This upright shaft joins the door handle of a steam steriliser to the claw that holds the door shut. It turns 32°.

Heights are from the underside of the handle's lever:
- lever: 0 to 15 mm
- lower bearing: 132.8 to 153.9 mm
- claw: 154.4 to 173.6 mm
- upper bearing: 174.1 to 195.2 mm, in a bar whose top is at 195.7 mm

All bores are 14.00 mm. Lever and claw each have a 5 mm cross hole at mid thickness. With the latch shut, the lever's runs front to back and the claw's left to right.

A hand may pull forward with 100 N, 92.5 mm from the axis and 16 mm below the lever. Steam loads the claw with 5.9 kN front to back, three times that in the proof test.

The shaft goes in from above, when bearings and claw are already in place. Yearly need: 1,500.

Since it must slide down through both bearings and the claw, the shaft has one diameter from end to end. Round bar of stainless 420, bought quenched and tempered to a yield strength of at least 700 MPa, is sawn, cross drilled and ground to 13.96 mm, which leaves 0.04 mm in the bearings. At 195.7 mm it ends flush with the lever below and the bar above.

The claw's load is the worst. With the shaft as a free beam between the middles of its bearings, and the load spread over the claw, it sees 2,940 N × 15.9 mm / 247 mm³ = 189 MPa at the cross hole. The proof test triples this to about 570 MPa, so that test must confirm the shaft. Annealed 420 yields at about 345 MPa and would bend there, so the bar must not be bought soft.

That hole lies across the pull, where bending stress is near zero, and costs about 8% of the section's strength. Turned by 90° it would leave less than half.

The hand's pull bends the shaft at the lower bearing: 100 N × 149 mm / 267 mm³ = 56 MPa. The 5 mm holes, 7.5 and 164 mm from the lower end, take spring pins.

CAD program (CadQuery, mm):

```python
"""Latch shaft."""

import cadquery as cq

CZ = 215
SHAFT_D = 14
PLAY = 0.04
CROSS_PIN = 5
BAR_T = 19.2
BAR_GAP = 25
LEVER_T = 15
LEVER_Z = 51
SHAFT_L = CZ + BAR_GAP / 2 + BAR_T - LEVER_Z


def cross_hole(plane, z):
    return cq.Workplane(plane, origin=(0, 0, z)).circle(CROSS_PIN / 2).extrude(10, both=True)


result = (
    cq.Workplane("XY")
    .circle((SHAFT_D - PLAY) / 2)
    .extrude(SHAFT_L)
    .cut(cross_hole("XZ", LEVER_T / 2))
    .cut(cross_hole("YZ", CZ - LEVER_Z))
)
```
